Small photocells tell a conveyor where its pallet is. Each stands on top of a plastic guide bar, under a steel flange, and must look upward at a set angle.

Datum: a point on the bar's top, in the plane of the photocell's mounting side.
- Photocell: 16 mm deep, 22 high, 10 thick, 10 g. Two holes for M3 screws lie 15 mm apart, 3 mm behind its middle. Screws go in from the photocell's side.
- Its middle is 17 mm above the bar, and it looks 20° upward along the mounting plane.
- The bar has two threaded M4 holes, 7 mm to each side of the datum and 11 mm behind the mounting plane.
- Free height over the bar: 32 mm.
- Pallets shake the bar; the air is dry.
- Quantity: 600 a year.

An L of 2 mm S235 answers this: a 17 mm foot on the bar and an upright for the photocell. It is laser-cut, bent once and zinc-plated.

The upward angle is put into the holes, not into a second bend. The two M3 holes are turned by 20° about a point 17 mm up, so the photocell tilts as it is screwed on and nobody has to set it. They are tapped in the sheet, where 2 mm gives four turns of M3 thread, enough for 10 g, and no nut has to be held behind.

The upright is 29 mm high, 3 mm under the flange above, and still leaves over 4 mm of sheet above the upper hole. At 26 mm wide, the foot has nearly 4 mm beside each fixing hole. Those are 4.5 mm for M4 screws.

The model, in FreeCAD:

```python
"""Photocell bracket. The beam runs over its x axis."""

import math
import FreeCAD as App
import Part
from FreeCAD import Vector

CLEAR = {3: 3.4, 4: 4.5, 5: 5.5, 6: 6.6, 8: 9, 10: 11, 12: 13.5}  # clearance holes, ISO 273 medium
CLAMP_T = 2
PHOTOCELL_Z = 17
PHOTOCELL_RISE = 20
PHOTOCELL_HOLES = [(-3, -7.5), (-3, 7.5)]
CELL_BRACKET = (26, 17, 29)
CELL_FEET = [(-7, 11), (7, 11)]


def folded_angle(wide, foot, high, t, radius):
    """A strip bent into an upright and a foot, with this inside radius."""
    x = -wide / 2
    outer = radius + t  # also the distance of the bend's centre from both outer faces
    outer_mid = outer - outer * math.sqrt(0.5)
    inner_mid = outer - radius * math.sqrt(0.5)
    edges = [
        Part.LineSegment(Vector(x, 0, high), Vector(x, 0, outer)).toShape(),
        Part.Arc(Vector(x, 0, outer), Vector(x, outer_mid, outer_mid), Vector(x, outer, 0)).toShape(),
        Part.LineSegment(Vector(x, outer, 0), Vector(x, foot, 0)).toShape(),
        Part.LineSegment(Vector(x, foot, 0), Vector(x, foot, t)).toShape(),
        Part.LineSegment(Vector(x, foot, t), Vector(x, outer, t)).toShape(),
        Part.Arc(Vector(x, outer, t), Vector(x, inner_mid, inner_mid), Vector(x, t, outer)).toShape(),
        Part.LineSegment(Vector(x, t, outer), Vector(x, t, high)).toShape(),
        Part.LineSegment(Vector(x, t, high), Vector(x, 0, high)).toShape(),
    ]
    return Part.Face(Part.Wire(edges)).extrude(Vector(wide, 0, 0))


def drill(shape, plane, d, depth, *points):
    """Holes from a plane, against its normal."""
    for x, y in points:
        hole = Part.makeCylinder(d / 2, depth, Vector(x, y, 0), Vector(0, 0, -1))
        shape = shape.cut(hole.transformed(plane.toMatrix()))
    return shape


CELL_PLANE = App.Placement(
    Vector(0, 0, PHOTOCELL_Z),
    App.Rotation(Vector(1, 0, 0), 90) * App.Rotation(Vector(0, 0, 1), PHOTOCELL_RISE),
)

wide, foot, high = CELL_BRACKET
bracket = folded_angle(wide, foot, high, CLAMP_T, 2)
bracket = drill(bracket, App.Placement(Vector(0, 0, CLAMP_T), App.Rotation()), CLEAR[4], CLAMP_T, *CELL_FEET)
bracket = drill(bracket, CELL_PLANE, 3, CLAMP_T, *PHOTOCELL_HOLES)

result = bracket
Part.show(result)
```
